One piece turns the piston's stroke into the travel of three gripper jaws, both ways, and serves as piston rod. Datum: the piston's seat for the rod, piston down; mm.
- Piston: socket 12.5 × 4 deep with an O-ring; an M6 screw stands 8.2 above the seat. Stroke 8.9 upward.
- Rod guide: 12.5 bore from z 12.9 to 25.1, with a seal; the coating takes 0.025 of the play.
- Jaws, 120° apart, soles at z 32.3: each has a sloping T-slot, 34° from the axis, leaning inward upward. Its outer face meets the sole at radius 16.2. Slot 10.4 × 3.02, lips 2.5 thick and 5.2 apart, which end 0.5 above the sole.
- Chamber: 20 bore in the middle, floor z 25.1, cover z 43.9, pockets 9.6 wide to radius 21.5.
- Assembly: with the piston off, it rests on the floor, its top at most 0.4 above the soles.
- Force: 1,005 N up, 908 N down. Coolant mist. 1,000 a year.

Rod and hooks both slide, and the rod meets moist air, so I make them as one piece in 420 stainless, hardened all over. It is turned from bar, and the hooks are milled on an indexed angle plate. Only the stem and the open ramps are ground: the stem to 12.465 mm, the ramps to 0.02 mm of play in the jaws.

The head is 7.5 mm high. On the chamber floor its top stands 0.3 mm above the jaw soles, so the jaws' lips, which end 0.5 mm above the soles, pass over it. At full stroke it stays 0.2 mm under the cover.

Each hook has a head 9 mm wide and 3 mm thick on a 4 mm web, with room for the 2.5 mm lips behind it. A 45° lead-in, 0.8 mm high, guides the hooks into their slots when the stem is pushed up. Fillets of R12 join the three arms at the middle.

Under the head, the stem is relieved for 2 mm so that the wheel can run out. Its lower end is tapered to pass the rings.

CAD program (OpenSCAD, mm):

```openscad
// Wedge. Three sloping T-hooks on a stem. Its z = 0 is the underside of the head, 27.3 above the piston's seat, the brief's datum.

$fn = 96;

LOWER_H = 36;
UPPER_H = 26.5;
JAW_ANGLES = [300, 60, 180];
CORE = 5.1;  // of the M6 thread
DRILL_POINT = 140;
THREAD_MOUTH = 0.2;
JAW_STROKE = 6;
WEDGE_ANGLE = 34;  // from the axis
RATIO = tan(WEDGE_ANGLE);
PISTON_STROKE = JAW_STROKE / RATIO;
LEAD_ANGLE = 30;  // of the lead-ins that seals pass
LEAD = 0.8;
SPIGOT_H = 4.5;
GUIDE_D = 12.5;
STEM_PLAY = 0.035;  // the stem is ground to match its guide; the hard coat leaves 0.01 of this
NECK_H = 4.5;
FOOT_H = 7.1;
ROOT_R = 0.5;  // in the corners of the grooves behind the hooks' heads
SLOT_Z = UPPER_H - NECK_H - FOOT_H;
GUIDE_PLAY = 0.045;  // of the jaw in its guide in the housing; half of it lies under the sole
RAMP_X = 16.2;  // where the jaw's ramp meets its sole
HOOK_W = 9;
HOOK_T = 3;
HOOK_PLAY = 0.02;  // the hook's ramp is ground to match the hardened slot
LIP_T = 2.5;
WEB_W = 4;
WEB_H = LIP_T + 0.5;
HOOK_LEAD = 0.8;  // height of the lead-in, at 45 degrees; it holds the lips off the flanges until the hook is in
PISTON_H = 14;
SOCKET_DEPTH = 4;  // the stem's seat
PISTON_SCREW_M = 6;  // tightened to 6 N m
TOP_Z = LOWER_H + UPPER_H;
JAW_Z = LOWER_H + SLOT_Z + GUIDE_PLAY / 2;
FLOOR_Z = LOWER_H - SPIGOT_H - PISTON_STROKE - PISTON_H;
HOOK_ANGLES = [for (a = JAW_ANGLES) a - JAW_ANGLES[0]];
WEDGE_D = 38;
WEDGE_H = 7.5;
WEDGE_WAIST_R = 12;
WEDGE_Z = TOP_Z - 0.2 - PISTON_STROKE - WEDGE_H;  // open, it stays 0.2 under the cover
HOOK_X = RAMP_X + (JAW_Z - WEDGE_Z) * RATIO - HOOK_PLAY / 2 / cos(WEDGE_ANGLE);
LEAD_X = HOOK_X - (WEDGE_H - HOOK_LEAD) * RATIO;
STEM_D = GUIDE_D - STEM_PLAY;
STEM_L = WEDGE_Z - (FLOOR_Z + PISTON_H - SOCKET_DEPTH);
RELIEF_D = GUIDE_D - 0.6;  // run-out for the grinding wheel
RELIEF_W = 2;
STEM_THREAD = 10.5;
STEM_DRILLED = 13.5;
LEAD_SIDE = LEAD * tan(LEAD_ANGLE);
EPS = 0.01;

// Places children across a hook whose ramp meets z = 0 at radius x; their y is the depth under the ramp.
module ramp_section(x) {
    translate([x, 0, 0])
        rotate([0, -WEDGE_ANGLE, 0])
            rotate([0, 0, 90])
                children();
}

// A blind tapped hole with its drill point, as a tool to subtract; it runs from z = 0 down.
module tapped(m, core, thread, drilled) {
    rotate_extrude()
        polygon([
            [0, EPS],
            [0, -drilled - core / 2 / tan(DRILL_POINT / 2)],
            [core / 2, -drilled],
            [core / 2, -thread],
            [m / 2, -thread],
            [m / 2, -THREAD_MOUTH],
            [m / 2 + THREAD_MOUTH, 0],
            [m / 2 + THREAD_MOUTH, EPS]
        ]);
}

module star() {
    intersection() {
        offset(r = -WEDGE_WAIST_R)
            offset(delta = WEDGE_WAIST_R)
                for (angle = HOOK_ANGLES)
                    rotate(angle)
                        translate([0, -HOOK_W / 2])
                            square([WEDGE_D, HOOK_W]);
        circle(d = WEDGE_D);
    }
}

// each arm gets its ramp, a groove on both sides for the jaw's lips, and its lead-in
module hook_cuts() {
    ramp_section(HOOK_X)
        linear_extrude(4 * WEDGE_H, center = true) {
            translate([-HOOK_W, -WEDGE_H])
                square([2 * HOOK_W, WEDGE_H]);
            for (side = [-1, 1])
                translate([side * (WEB_W + HOOK_W) / 2, HOOK_T + WEB_H / 2])
                    offset(r = ROOT_R)
                        offset(delta = -ROOT_R)
                            square([HOOK_W, WEB_H], center = true);
        }
    translate([LEAD_X, 0, WEDGE_H])
        rotate([90, 0, 0])
            linear_extrude(2 * HOOK_W, center = true)
                circle(HOOK_LEAD, $fn = 4);
}

module stem() {
    rotate_extrude()
        polygon([
            [0, EPS],
            [0, -STEM_L],
            [STEM_D / 2 - LEAD_SIDE, -STEM_L],
            [STEM_D / 2, LEAD - STEM_L],
            [STEM_D / 2, -RELIEF_W],
            [RELIEF_D / 2, -RELIEF_W],
            [RELIEF_D / 2, EPS]
        ]);
}

module wedge() {
    difference() {
        linear_extrude(WEDGE_H)
            star();
        for (angle = HOOK_ANGLES)
            rotate(angle)
                hook_cuts();
    }
    difference() {
        stem();
        translate([0, 0, -STEM_L])
            rotate([180, 0, 0])
                tapped(PISTON_SCREW_M, CORE, STEM_THREAD, STEM_DRILLED);
    }
}

wedge();
```
